We need 600 a year of the piece at the very end of a pipetting channel. It finds the disposable tip, sets how far the channel enters it, and carries the rubber ring that grips it. Take heights from the tip's inner shoulder.

- **Tip:** 5.2 mm bore below the shoulder and 6.5 mm just above it. The mouth, at 6 mm, narrows from 7.4 to 6.6 mm. A tip may stand 0.4 mm off centre in its rack.
- **Air tube above:** 1.3 mm bore, 3.6 mm outside, with a shoulder at 1.8 mm. Below that it has an M3 male thread from 0.5 down to -2.6 mm. Air must pass through to the tip.
- **Ring:** lies round the tube at 1.8 mm, 6.5 mm across when relaxed. It is squeezed down onto this part with 45 N.

Laboratory staff change worn rings, so the part must come off from below with one hand tool. It is wiped with 70% ethanol.

Everything here is round about one axis, so it is turned, in stainless 303, which stands ethanol.

- **Nose:** tapers from 5.1 to 4.1 mm. It enters the 5.2 mm bore from up to (5.2 - 4.1) / 2 = 0.55 mm off centre, against the 0.4 mm expected.
- **Pilot:** 5.1 mm across and 5.5 mm long, to hold the tip in line.
- **Shoulder:** a step from 5.1 to 5.7 mm lands on the tip's shoulder and sets the depth. A cone then widens to 6.4 mm, so the upper edge does not catch in the mouth.
- **Top face:** 6.4 mm across, under nearly the whole ring. It tightens against the tube's shoulder.
- **Thread:** 3.1 mm of M3 is engaged. The 45 N gives 45 / (π x 2.5 x 3.1), about 2 MPa of mean shear.
- **Socket:** a 2 mm hexagon, broached through the lower end. It takes the key and also lets the air through.

The model, in CadQuery:

```python
"""Stop disc."""

from math import cos, pi
import cadquery as cq

RING_Z = (1.8, 3)

DISC_END = -6.5
DISC_THREAD = 5.2
DISC_KEY = 2
DISC = [(4.1, DISC_END), (5.1, DISC_END + 1), (5.1, 0), (5.7, 0), (6.4, 1), (6.4, RING_Z[0])]  # diameters along z; both cones lead into the tip

result = (
    cq.Workplane("XZ")
    .polyline([(0, DISC_END), *[(d / 2, z) for d, z in DISC], (0, RING_Z[0])])
    .close()
    .revolve(360, (0, 0, 0), (0, 1, 0))
    .faces(">Z").workplane()
    .hole(3, DISC_THREAD)
    .faces(">Z").workplane()
    .hole(2.5, DISC_THREAD + 1)
    .faces(">Z").workplane()
    .polygon(6, DISC_KEY / cos(pi / 6))
    .cutThruAll()  # for a 2 mm hexagon bit
)
```
